- Stands between a drone's lithium battery and the front wall of its cradle, so that no metal can dent the pack.
- Datum: the wall's inner face, at the middle of the cradle's underside.
- The wall reaches up to 56 mm. Above that, the nearest support is two side tabs, 1.2 mm further forward, out to the sides from x = ±24.
- Nuts and screw ends at x = ±29, heights 49 and 68, stand up to 1.5 mm out of the wall's plane.
- The pack's front is 70 mm wide, from 7.4 to 81.4 mm high. A 5 mm foam sheet goes between it and the guard.
- Room: 73 mm between the side walls, from 4 mm above the underside; at most 4 mm deep.
- The pack is pushed home by hand, and presses with 40 N at 2 g.
- 100 a year.

What the pack needs is a smooth face. What the wall offers is nuts. A ribbed plate turns one into the other: a 1 mm skin toward the pack, with ribs 2 mm high behind it that stand on the wall. The nuts and screw ends, 1.5 mm at most, lie in the cells with half a millimetre to spare.

It is 70 x 77 mm and covers the pack's whole front. Four by four cells with 1.2 mm ribs put each nut inside a cell and clear of every rib.

The wall ends at 56 mm, so the top would bend forward under the pack's push. Two feet at the upper corners are 1.2 mm longer and reach back to the tabs.

I make it in sintered PA12, which doesn't conduct and can't cut the pack. It is printed lying on its smooth face and held with tape, since the pack keeps it in place anyway.

The part in CadQuery (millimetres):

```python
"""Battery guard. A smooth plate over the pack's whole front. Its ribs stand on the cradle's front wall, and the nuts and screws lie in the cells between them.
The origin lies in the wall's inner face, 43.5 above the brief's datum. z points to the pack and y points down, so that the feet, at -y, are at the top."""

import cadquery as cq

SHEET_T = 1.2
GUARD_W = 70
GUARD_H = 77
GUARD_T = 3
GUARD_SKIN = 1
GUARD_RIB = 1.2
GUARD_CELLS = 4
GUARD_PAD, GUARD_PAD_X = 6, 29                   # its feet on the sides' tabs

pitch_x, pitch_y = ((size - GUARD_RIB) / GUARD_CELLS for size in (GUARD_W, GUARD_H))

plate = cq.Workplane("XY").rect(GUARD_W, GUARD_H).extrude(GUARD_T).edges("|Z").fillet(2)

cell = (
    cq.Workplane("XY")
    .rect(pitch_x - GUARD_RIB, pitch_y - GUARD_RIB)
    .extrude(GUARD_T - GUARD_SKIN)
    .edges("|Z")
    .fillet(1)
    .val()
)
cells = (
    cq.Workplane("XY")
    .rarray(pitch_x, pitch_y, GUARD_CELLS, GUARD_CELLS)
    .eachpoint(lambda loc: cell.moved(loc))
)

feet = (
    cq.Workplane("XY", origin=(0, 0, -SHEET_T))
    .pushPoints([(x, (GUARD_PAD - GUARD_H) / 2) for x in (-GUARD_PAD_X, GUARD_PAD_X)])
    .rect(GUARD_PAD, GUARD_PAD)
    .extrude(SHEET_T + GUARD_T)
)

result = plate.cut(cells).union(feet)
```
